In a slim gripper this part holds the motor over its gears and lines up two housings, stacked one on the other. The datum is its underside, on the motor's axis: it rests in a pocket of the lower housing, 24 × 16 mm and 4.4 deep, and the upper housing continues the same outline for another 4 mm. Round bores on the same axis, 16.2 mm in the lower housing for the gears and 16.1 in the upper for the motor, run through this outline: they open the middle of the pocket's floor and give the motor room between the long sides. Round two housing screws at (10.5, 6.3) and (−10.5, −6.3), bosses that reach 2.3 mm inward from the screws' axes fill the corners. The motor is 16 mm across, with a 5.98 mm collar 1 mm high and M1.6 threads 2.8 deep at x ±5.5; its shaft reaches 5 mm below its face and must pass the underside by at least 2.3. The pocket's floor has M1.6 threads at (−10, 3.6) and (10, −3.6). Motor torque is 3.2 mNm; 500 a year.

The torque is tiny, so position rules the shape. Outline and motor pilot are milled in one set-up from 6061-T6, which keeps the motor true to the gears.

The middle is 2.6 mm thick, which lets the shaft pass the underside by 2.4. A 6 mm bore takes the motor's collar. The two motor screws come from below, with their heads sunk 1.7 mm so that nothing stands into the gears. The 0.9 mm left under them gives an M1.6 × 3 screw 2.1 mm of thread.

Both ends rise to 5.6 mm beside a 16.4 mm gap for the motor. They stand 1.2 mm above the lower housing and so locate the upper one. The outline follows the pocket and its bosses with 0.02 of play on each side. The two M1.6 screws into the pocket's floor go down through the raised ends, where a key reaches them beside the motor. Upper and lower edges are chamfered for entry.

CAD program (FreeCAD, mm):

```python
"""Motor plate."""

import math
import FreeCAD as App
import Part
from FreeCAD import Vector

CLEARANCE = {1.6: 1.8, 2: 2.2, 2.5: 2.7}  # ISO 273 fine, but medium for M1.6
LEAD_IN = 0.3
BODY_D = 18

SLIP = 0.04
ROOM_W, ROOM_D, ROOM_R, BOSS_R = 24, 16, 2.2, 2.3  # the room that runs up through the stack
CAP_SCREWS = [(-10.5, -6.3), (10.5, 6.3)]
PLATE_T, PLATE_H, HEAD_SEAT_D, HEAD_SEAT_DEPTH = 2.6, 5.6, 3.3, 1.7
PLATE_SCREWS = [(-10, 3.6), (10, -3.6)]
PLATE_HOLE = 1.6
MOTOR_COLLAR_D = 6
MOTOR_WAY = 16.4
MOTOR_SCREWS = [(-5.5, 0), (5.5, 0)]


def room_outline(inset=0, boss_r=BOSS_R):
    """The inside of the stack, which passes round the two cap screws."""
    w, d = ROOM_W / 2 - inset, ROOM_D / 2 - inset
    (x0, y0), (x1, y1) = CAP_SCREWS
    reach = boss_r + inset
    x0, y0, x1, y1 = x0 + reach, y0 + reach, x1 - reach, y1 - reach
    rim_r, boss_corner_r = ROOM_R - inset, ROOM_R / 2 + inset
    corners = [
        (-w, d, rim_r),
        (-w, y0, rim_r),
        (x0, y0, boss_corner_r),
        (x0, -d, rim_r),
        (w, -d, rim_r),
        (w, y1, rim_r),
        (x1, y1, boss_corner_r),
        (x1, d, rim_r),
    ]
    points = [Vector(x, y, 0) for x, y, r in corners]
    arcs = []
    for i, (x, y, r) in enumerate(corners):
        p = points[i]
        back = (points[i - 1] - p).normalize() * r
        ahead = (points[(i + 1) % len(points)] - p).normalize() * r
        middle = p + (back + ahead) * (1 - math.sqrt(0.5))
        arcs.append((p + back, middle, p + ahead))
    edges = []
    for i, (start, middle, end) in enumerate(arcs):
        edges.append(Part.LineSegment(arcs[i - 1][2], start).toShape())
        edges.append(Part.Arc(start, middle, end).toShape())
    return Part.Face(Part.Wire(edges))


plate = room_outline(SLIP / 2).extrude(Vector(0, 0, PLATE_H))
plate = plate.makeChamfer(LEAD_IN, [e for e in plate.Edges if e.BoundBox.ZLength < 0.01])

collar_r = MOTOR_COLLAR_D / 2
cuts = [
    Part.makeBox(MOTOR_WAY, BODY_D, PLATE_H, Vector(-MOTOR_WAY / 2, -BODY_D / 2, PLATE_T)),
    Part.makeCylinder(collar_r, PLATE_H),
    Part.makeCone(collar_r, collar_r + LEAD_IN, LEAD_IN, Vector(0, 0, PLATE_T - LEAD_IN)),
]
for x, y in MOTOR_SCREWS + PLATE_SCREWS:
    cuts.append(Part.makeCylinder(CLEARANCE[PLATE_HOLE] / 2, PLATE_H, Vector(x, y, 0)))
for x, y in MOTOR_SCREWS:
    cuts.append(Part.makeCylinder(HEAD_SEAT_D / 2, HEAD_SEAT_DEPTH, Vector(x, y, 0)))
for tool in cuts:
    plate = plate.cut(tool)

result = plate.removeSplitter()
Part.show(result)
```
